If a limit switch fails, a robot's lifting deck must still come to rest on something before its mechanism jams. Each of its four 20 mm hardened steel guide posts runs down from the deck's underside through a bronze-lined bushing, whose top face is 32 mm across and lies 75 mm below the deck when that is raised; the part sits on the post and must allow the 60 mm working stroke, then stop the deck 2 mm later. The drive can push down with 6 kN in all, and one post might take it alone; the yearly need is 800.

The length follows from the travel: 75 − 60 − 2 = 13 mm. What remains to choose is the material, the outer diameter and how the ring stays up under the deck.

Acetal is soft enough not to bruise the bushing's face, and it needs no lubrication. With a 30 mm outside diameter the ring stays within the 32 mm face, and its area is π/4 × (30² − 19.91²) = 396 mm². Even if one ring took all 6 kN, the pressure would be 15 MPa, which acetal bears in a short stop.

The bore is 19.91 mm, 0.09 mm under the post, so the ring is pushed on and grips by itself. That saves a screw or a groove in the hardened post.

It is a plain ring, faced and bored from bar on the lathe.

The part in CadQuery (millimetres):

```python
"""Lower stop. Sits under the deck and meets the bushing."""

import cadquery as cq

STROKE = 60
OVERRUN = 2
LIFT_Z, LIFT_T = 202, 10
LIFT_TOP = LIFT_Z + LIFT_T
GUIDE_D = 20
BUSHING_L = 42
BUSHING_PILOT = 8
BUSHING_TOP = LIFT_TOP + BUSHING_L - BUSHING_PILOT
LIFT_STOP_D = 30
DECK_TOP, MAT_T, WALL, DECK_T = 336, 2, 3, 10
DECK_Z = DECK_TOP - MAT_T - WALL - DECK_T
PUSH_FIT = 0.09

bore = GUIDE_D - PUSH_FIT
d = LIFT_STOP_D
length = DECK_Z - STROKE - BUSHING_TOP - OVERRUN

result = cq.Workplane("XY").circle(d / 2).circle(bore / 2).extrude(length)
```
